Design the fixed core of a small outer-rotor motor that runs flooded in sea water. It closes the motor's housing and carries both stator and bearings. Datum: the housing's mouth on the motor's axis, z aft.

The housing is 41.2 mm inside and 46.6 outside at the mouth, with three fixings for 2.9 mm tapping screws at radius 26.5, 120 degrees apart, one straight down. Water collects at its lowest point, beside that fixing.

The stator has a 14 mm bore and lies from z -43 to -17; its windings reach z -14.5, and the block where they meet their leads, 10 to 13 mm above the axis, reaches z -7.6. The rotor runs round it with 0.5 mm of air gap. Two flanged bushes, 9 mm outside, 8 long, with 13 x 2 mm flanges, carry a 5 mm shaft. Their flanges face outward, seated at z -45 and z 5. The rotor's hub begins 0.2 mm ahead of the front flange, and a 24 mm disc turns at z 8.

The propeller presses 90 N forward on the rear flange. The stator reacts 0.9 N m. Yearly need: 24,000.

With 0.5 mm of air gap, the stator's seat and both bearings must share one axis. A plain moulding won't hold that over 50 mm. So I mould the part with stock on the tube, then turn the stator's seat and ream both bush seats in one pass, held on the shield's rim.

The material is PBT with 30% glass: stiff, stable in water and unable to corrode. The tube is 13.95 mm outside, which leaves a thin gap for adhesive under the stator and 2.5 mm of wall over the bushes. The torque puts 129 N on 1,140 mm2 of bond, only 0.11 MPa. Behind the stator the tube steps up to 15.2 mm as a shoulder. The thrust goes straight into its 15 mm rear end.

The shield is 3 mm thick with three ears, and a 2 mm high pilot centres it in the housing. Six round holes let cooling water through. A window beside each ear reaches out to the housing's wall, so the lowest one drains it.

CAD program (build123d, mm):

```python
"""Motor base. The motor's end shield, with the tube that carries stator and bushes; z runs aft and y down, and the housing's mouth lies at z = 72. With stock: as moulded."""

import math
from build123d import *

RIB_DRAFT = 0.6
SMALL_CLEAR = 3.3
SMALL_BOSS = 6.6
CAST_R = 0.6  # inside corner at the pilot's foot
CAN_Y = (10.5, 72)
CAN_BORE_R = 20.6
BAND_R = 23.5
CAN_EAR_R, CAN_EARS = 26.5, (30, 150, 270)
VENT_R, VENT_D = 14.5, 4.5  # the motor runs flooded
CAN_DRAIN, CAN_DRAIN_R = (4, 4.5, 0.5), 19  # a window behind each ear of the motor's base, so that the lowest one empties the can
BASE_T, BASE_HUB_D, BASE_HUB_Y, BASE_PILOT_H = 3, 15, 77, 2
TUBE_Y, TUBE_D, TUBE_ROOT_D = 27, 13.95, 15.2
BUSH = (5.04, 9, 8)
STATOR_Y = 29
STATOR_L = 26
CHAMFER = 0.4


def tan(angle):
    return math.tan(math.radians(angle))


def polar(r, angle):
    return r * math.cos(math.radians(angle)), r * math.sin(math.radians(angle))


def peg(x, y, z, to, d, draft=RIB_DRAFT):
    """An upright boss or hole, d across at z, that widens by the draft on its way to the other height."""
    base = Plane((x, y, z), x_dir=(1, 0, 0), z_dir=(0, 0, math.copysign(1, to - z)))
    if not draft:
        return Solid.make_cylinder(d / 2, abs(to - z), base)
    return Solid.make_cone(d / 2, d / 2 + abs(to - z) * tan(draft), abs(to - z), base)


def rounded_outline(x, y, z, w, l, r):
    outline = Wire.make_rect(w, l)
    return Pos(x, y, z) * (outline.fillet_2d(r, outline.vertices()) if r else outline)


def pad(x, y, z, to, w, l, r=0, draft=RIB_DRAFT):
    """An upright block, rib or pocket, w by l at z, that widens by the draft on its way to the other height."""
    ends = [rounded_outline(x, y, height, w + 2 * more, l + 2 * more, r and r + more) for height, more in ((z, 0), (to, abs(to - z) * tan(draft)))]
    return Solid.make_loft(ends, ruled=True)


def turned(profile):
    """A piece that is turned about z from a closed profile of (radius, z)."""
    with BuildPart() as part:
        with BuildSketch(Plane.XZ):
            Polygon(*profile, align=None)
        revolve(axis=Axis.Z)
    return part.part


stock = 0.0

face, back, c = CAN_Y[1], CAN_Y[1] + BASE_T, CHAMFER
bore, seat, shoulder, hub = BUSH[1] / 2, TUBE_D / 2, STATOR_Y + STATOR_L, BASE_HUB_D / 2
root = [(TUBE_ROOT_D / 2, shoulder), (TUBE_ROOT_D / 2 + 0.2, face - 1), (TUBE_ROOT_D / 2 + 1.2, face), (hub + 2, face), (hub + 2, back), (hub + 0.6, back), (hub, back + 0.6)]
if stock:
    start, end = TUBE_Y - stock, BASE_HUB_Y + stock
    tube = [(bore - stock, start), (seat + stock, start), *root, (hub - 0.05, BASE_HUB_Y), (hub - 0.1, end), (bore - stock, end), (bore - stock - 0.3, shoulder)]
else:
    tube = [(bore, TUBE_Y + c), (bore + c, TUBE_Y), (seat - c, TUBE_Y), (seat, TUBE_Y + c), (seat, shoulder), *root, (hub - 0.05, BASE_HUB_Y), (bore + c, BASE_HUB_Y), (bore, BASE_HUB_Y - c)]
with BuildPart() as base:
    with BuildSketch(Plane.XY.offset(face)) as shield:
        Circle(BAND_R - 0.1)
        for angle in CAN_EARS:
            with Locations(polar(CAN_EAR_R - 3, -angle)):
                SlotCenterToCenter(6, SMALL_BOSS + 0.6, rotation=-angle)
        fillet([v for v in shield.vertices() if abs(Vector(v).length - BAND_R + 0.1) < 0.01 and min((Vector(v) - polar(CAN_EAR_R, -a)).length for a in CAN_EARS) < SMALL_BOSS], 1)
    extrude(amount=BASE_T, taper=3)
    add(peg(0, 0, face - BASE_PILOT_H, face + 1, 2 * CAN_BORE_R - 0.4, 3).cut(peg(0, 0, face + 2, face - BASE_PILOT_H - 1, 2 * CAN_BORE_R - 4.4, 3)))
    fillet(base.edges().filter_by(GeomType.CIRCLE).filter_by_position(Axis.Z, face - 0.01, face + 0.01).filter_by(lambda e: e.is_closed).sort_by(SortBy.RADIUS)[0], CAST_R)
    holes = [peg(*polar(CAN_EAR_R, -angle), face - 0.1, back + 1, SMALL_CLEAR - 0.1, 3) for angle in CAN_EARS]
    holes += [peg(*polar(VENT_R, angle), face - 0.1, back + 1, VENT_D, 3) for angle in range(0, 360, 60)]
    holes += [Rot(0, 0, -angle) * pad(CAN_DRAIN_R, 0, face, to, *CAN_DRAIN, 3) for angle in CAN_EARS for to in (back + 1, face - BASE_PILOT_H - 1)]
    add([*holes, peg(0, 0, face - 1, back + 1, BASE_HUB_D, 0)], mode=Mode.SUBTRACT)
    add(turned(tube))

result = base.part
```
